Air for the rower's fan enters through the round front of the drum. Cover that front so that no finger gets in, no opening being wider than 4 mm, without throttling the fan.

Your piece lies flat on a ledge of the fan cover that begins at a radius of 178 mm. A trim ring holds it down: its recess is 370.8 mm across, it covers everything outside a radius of 181 mm, and it will be cut to suit your thickness. Eight radial ribs, 45 degrees apart, support it from behind. The air inlet behind them has up to 17,500 mm² of open area.

People will lean a hand on it, and it faces the user's sweat and the cleaner's cloth. It is the most visible surface of the machine. 4,000 a year.

A thin steel sheet can be almost a third open and still bear a hand between ribs. I use 0.6 mm DC01, pierced and blanked in one compound die and then powder coated. At 4,000 a year the die replaces a long laser cut of more than a thousand edges.

The disc is 370 mm across, 0.4 mm clear of the recess all round. Slots 1.2 mm wide stop any finger. They stand 4 mm apart and are up to 57 mm long, with 3 mm between their ends and every other row shifted by half a pitch, so the bridges don't line up into a weak band.

About 28 percent of the slotted area is open, some 28,000 mm², against 17,500 mm² in the inlet behind. The webs are 2.8 mm wide, well over the sheet's thickness, so they survive piercing. The slots stop at a radius of 179 mm, which leaves a solid 6 mm rim to clamp.

CAD program (FreeCAD, mm):

```python
"""Face mesh."""

import math

import FreeCAD as App
import Part
from FreeCAD import Vector

FACE_R = 185
MESH_T = 0.6
SLOT_W = 1.2

slots = []
for x in range(-172, 173, 4):
    top = math.sqrt((FACE_R - 6) ** 2 - x**2)
    ends = [(max(y, -top), min(y + 57, top)) for y in range(-208 if x % 8 else -178, 180, 60)]
    slots += [
        Part.makeBox(SLOT_W, y1 - y0, MESH_T, Vector(x - SLOT_W / 2, y0, 0))
        for y0, y1 in ends
        if y1 - y0 > 4
    ]

result = Part.makeCylinder(FACE_R, MESH_T).cut(Part.makeCompound(slots))
Part.show(result)
```
